Turning steadily, this cam steps a dial by 60° during 270° of each turn and holds it without play for the other 90°, also when the aluminium housing and all in it are 30 K warmer. The dial's axis crosses at a right angle, 107.95 mm from the cam's; its hub, 72 mm in radius, carries twelve radial rollers, 19.05 mm in diameter and 12.7 mm wide, with their middles at 78.55 mm. The camshaft has a 25.39 mm seat with an 8 × 7 × 56 mm key, and locknuts that can clamp a length of 76 to 99 mm; the whole goes in through a 78 mm bore. The dial's load adds up to 1.4 kN at the rollers as it steps, and up to 5.7 kN (444 N m) at rest, in oil. 400 a year, in a shop whose grinder cuts only round and flat faces.

Two rollers, each 15° off the centre line, straddle a tapered rib during the dwell. Each touches one flank only, so both can be preloaded; a single roller in a groove would need play. The rib is cut so that each flank stands 0.018 mm into its roller. Warming takes about 0.017 of the pair's 0.036 mm.

The cam is 76.2 mm across, to pass the bore, and 82.55 mm long. Its waist is hollowed to follow the hub 1 mm off, so a roller stays on the rib as it swings out. Where a roller changes flanks, both fall away and it runs about 0.02 mm clear. Beyond 32° of swing the rib eases by 0.4 mm, so the next roller enters without a blow.

It is 31CrMoV9, milled on five axes and nitrided for a hard skin. At rest, 444 N m on the dial puts all 5.7 kN on one flank: about 1.4 GPa along 12 mm of roller, which the nitrided skin stands. As the grinder can't follow the flanks, they are lapped to form.

CAD program (build123d, mm):

```python
"""Cam. Right-hand globoidal cam along x, cut for the working centres with the preload in its rib. Each of its two tracks takes one roller through in an index."""

import math
from build123d import *

CAM_Y = 107.95
LEAD_IN = 1
CAM_KEY = (8, 7, 56, 4, 3.3)
KEYWAY_R = 0.5
HUB_R = 72
STOPS, PERIOD, FOLLOWERS = 6, 270, 12
INDEX, HALF_DWELL, STRADDLE = 360 / STOPS, (360 - PERIOD) / 2, 180 / FOLLOWERS
PITCH_R, ROLLER_D, ROLLER_W = 78.55, 19.05, 12.7
CAM_D = 76.2
CAM_L = 82.55
CAM_BORE = 25.4
CAM_THROAT_R = HUB_R + 1  # the cam's waist follows the hub, so that a roller stays on the rib as it swings out
CAM_BEVEL = 4  # takes the thin tips off the ribs where they run out
FLANK_PRELOAD = 0.018  # at the working centres each flank stands so far into its roller, all round the cam: about 1.1 kN; a housing 30 K warmer leaves half of it in dwell
CROSSOVER, CROSSOVER_RELIEF = 2, 0.08  # within this swing of the middle a roller changes flanks; both fall away, so that it never rubs on two
ENTRY_SWING, ENTRY_SPAN, ENTRY_RELIEF = 2 * STRADDLE + CROSSOVER, 6, 0.4  # once the next roller bears in full, the rib falls away toward its end
IDLE_SWING, IDLE_SPAN, IDLE_RELIEF, IDLE_FLARE = 3, 11, 0.3, 0.3  # the idle outer flank is opened, so that the wheel can be lowered onto the rib
TRACK_TOP_R, TRACK_FOOT_R, TRACK_CORNER = 66, PITCH_R + ROLLER_W / 2 + 0.4, 4
TRACK_TURNS, TRACK_STEP = (-175, 260), 2.5  # camshaft angles at a track's ends, and from one of its sections to the next


def polar(radius, angle):
    return radius * math.cos(math.radians(angle)), radius * math.sin(math.radians(angle))


def keyed_bore(key, bore, corner=0.0):
    with BuildSketch() as section:
        Circle(bore / 2)
        Rectangle(bore / 2 + key[4], key[0], align=(Align.MIN, Align.CENTER))
        if corner:
            fillet(vertices().group_by(Axis.X)[-1], corner)
    return section.sketch


def modified_sine(time):
    """Travel and speed of the modified sine law, for a time from 0 to 1."""
    time, whole = min(max(time, 0), 1), 4 + math.pi
    if time > 1 / 2:
        travel, speed = modified_sine(1 - time)
        return 1 - travel, speed
    if time < 1 / 8:
        phase = 4 * math.pi * time
        return (math.pi * time - math.sin(phase) / 4) / whole, math.pi * (1 - math.cos(phase)) / whole
    phase = math.pi * (1 + 4 * time) / 3
    return (2 + math.pi * time - 9 / 4 * math.sin(phase)) / whole, math.pi * (1 - 3 * math.cos(phase)) / whole


def dial_motion(turn):
    """The dial's angle, and its degrees for one of the camshaft, at a camshaft angle counted from mid-dwell."""
    indexes, rest = divmod(turn, 360)
    travel, speed = modified_sine((rest - HALF_DWELL) / PERIOD)
    return INDEX * (indexes + travel), speed * INDEX / PERIOD


def flank_gap(swing):
    """How far a flank stands off its roller, whose swing counts positive to the side on which that flank works. Below zero it is preloaded."""
    crossing = modified_sine((CROSSOVER - swing) / (2 * CROSSOVER))[0] * CROSSOVER_RELIEF
    entering = modified_sine((swing - ENTRY_SWING) / ENTRY_SPAN)[0] * ENTRY_RELIEF
    return crossing + entering - FLANK_PRELOAD


def pressure_angle(turn, radius):
    """In radians, for the first roller at that distance from the dial's axis."""
    angle, rate = dial_motion(turn)
    return math.atan2(-rate * radius, CAM_Y - polar(radius, angle - STRADDLE)[0])


def flank_point(turn, radius, side, inset=0.0, flat=False):
    """The point of the cam that faces the first roller at that distance from the dial's axis: ahead of it (side 1) or behind it (-1)."""
    swing, on_roller = dial_motion(turn)[0] - STRADDLE, min(radius, TRACK_FOOT_R)
    along, ahead = Vector(polar(1, 90 + swing)), Vector(polar(1, 180 + swing))
    pressure = pressure_angle(turn, TRACK_FOOT_R if flat else on_roller)
    normal = (ahead * math.cos(pressure) + Vector(0, 0, math.sin(pressure))) * side
    idle = modified_sine((side * swing - IDLE_SWING) / IDLE_SPAN)[0] * (IDLE_RELIEF + IDLE_FLARE * (TRACK_FOOT_R - on_roller))
    return (along * radius - Vector(0, CAM_Y) + normal * (ROLLER_D / 2 + flank_gap(-side * swing) + idle - inset)).rotate(Axis.X, -turn)


def track_section(turn, flat):
    """The lines along which a roller touches the cam at one camshaft angle, closed by the track's floor."""
    radii = [TRACK_TOP_R + (TRACK_FOOT_R - TRACK_TOP_R) * k / 4 for k in range(5)]
    corner = [(TRACK_FOOT_R + down, TRACK_CORNER - out) for out, down in (polar(TRACK_CORNER, a) for a in (0, 45, 90))]
    flanks = [[flank_point(turn, r, side, flat=flat) for r in radii] for side in (1, -1)]
    corners = [[flank_point(turn, r, side, inset, flat) for r, inset in corner] for side in (1, -1)]
    return Wire([
        Edge.make_spline(flanks[0], parameters=list(range(5))), Edge.make_three_point_arc(*corners[0]), Edge.make_line(corners[0][-1], corners[1][-1]),
        Edge.make_three_point_arc(*corners[1][::-1]), Edge.make_spline(flanks[1][::-1], parameters=list(range(5))), Edge.make_line(flanks[1][0], flanks[0][0])])


first, last = TRACK_TURNS
turns = [first + k * TRACK_STEP for k in range(round((last - first) / TRACK_STEP) + 1)]
track = Solid.make_loft([track_section(turn, flat=turn in TRACK_TURNS) for turn in turns])
with BuildPart() as cam:
    Cylinder(CAM_D / 2, CAM_L, rotation=(0, 90, 0))
    chamfer(cam.edges().filter_by(GeomType.CIRCLE), CAM_BEVEL)
    Torus(CAM_Y, CAM_THROAT_R, rotation=(0, 90, 0), mode=Mode.SUBTRACT)
    Cylinder(CAM_BORE / 2, CAM_L, rotation=(0, 90, 0), mode=Mode.SUBTRACT)
    chamfer(cam.edges().filter_by(GeomType.CIRCLE).group_by(SortBy.RADIUS)[0], LEAD_IN)
    add([track, track.rotate(Axis.Y, 180)], mode=Mode.SUBTRACT)
    extrude(Plane.YZ * keyed_bore(CAM_KEY, CAM_BORE, KEYWAY_R), CAM_L, both=True, mode=Mode.SUBTRACT)

result = cam.part
```
